Below the disc of a DN750 water valve, the body ends in a foot with an open bore. The part wanted here closes that bore and carries what stands in it. The datum is the foot's machined lower face, with the bore's axis as centre.

- Foot: 156 × 132 mm.
- Bore: 75 mm. In it lies a bronze thrust pad, 74.8 mm across, whose underside is level with the foot's face.
- Four M12 threads, 24 deep, at ±52 along the foot's long side and ±30 along the short one.
- Weight on the pad, from disc and shafts: about 1.5 kN.
- If the valve's inner seal fails, the bore fills with water at 10 bar. The joint must stay tight.
- Damp chamber or open air.
- It comes off for service from below.
- 200 are made each year.

At 10 bar the water acts inside the seal's 93 mm circle: 6.8 kN, and 8.3 kN with the weight. Four M12 bolts take that lightly. As a plate resting on the bolts' circle, 60 mm from the centre, a 20 mm thickness sees only about 12 MPa.

A painted sand casting in ductile iron is enough. It follows the foot's outline at 155 × 132 mm, with rounded corners and 1.5° of draft, and is faced on both sides so that pad and bolt heads sit square.

The seal is an O-ring of 4 mm cord in a face groove 3.2 mm deep, a squeeze of 20%. It is EPDM, as it meets water and no grease. The groove lies outside the 75 mm bore, so the ring bears on the foot's solid face, and it leaves 6.8 mm of metal to the 13.5 mm bolt holes. The face inside the groove stays flat, to carry the thrust pad.

CAD program (FreeCAD, mm):

```python
"""Bottom cover."""

import math

import FreeCAD as App
import Part
from FreeCAD import Vector

CLEAR = {6: 6.6, 8: 9, 12: 13.5}
NECK_W = 156
NECK_T = 132
BASE_T, BASE_BOLTS = 20, (104, 60)
BASE_RING, BASE_GROOVE = (85, 4), (4.8, 3.2)  # O-ring; groove width and depth
BASE_PLACES = [(i * BASE_BOLTS[0] / 2, j * BASE_BOLTS[1] / 2) for i, j in ((1, 1), (-1, 1), (-1, -1), (1, -1))]


def casting_section(z, stock=2):
    inset = (stock - z) * math.tan(math.radians(1.5))
    radius = 6 - inset
    x = (NECK_W - 1) / 2 - 6
    y = NECK_T / 2 - 6

    arcs = []
    for k, (i, j) in enumerate(((1, 1), (-1, 1), (-1, -1), (1, -1))):
        points = []
        for degrees in (90 * k, 90 * k + 45, 90 * k + 90):
            a = math.radians(degrees)
            points.append(Vector(i * x + radius * math.cos(a), j * y + radius * math.sin(a), z))
        arcs.append(points)

    edges = []
    for k, points in enumerate(arcs):
        edges.append(Part.Arc(*points).toShape())
        edges.append(Part.LineSegment(points[2], arcs[(k + 1) % 4][0]).toShape())
    return Part.Wire(edges)


def base_casting():
    return Part.makeLoft([casting_section(-BASE_T), casting_section(0)], True, True)


outer = BASE_RING[0] / 2 + BASE_RING[1]
groove = Part.makeCylinder(outer, BASE_GROOVE[1], Vector(0, 0, -BASE_GROOVE[1])).cut(
    Part.makeCylinder(outer - BASE_GROOVE[0], BASE_GROOVE[1] + 2, Vector(0, 0, -BASE_GROOVE[1] - 1))
)

cover = base_casting().cut(groove)
for x, y in BASE_PLACES:
    cover = cover.cut(Part.makeCylinder(CLEAR[12] / 2, BASE_T + 2, Vector(x, y, -BASE_T - 1)))

result = cover
Part.show(result)
```
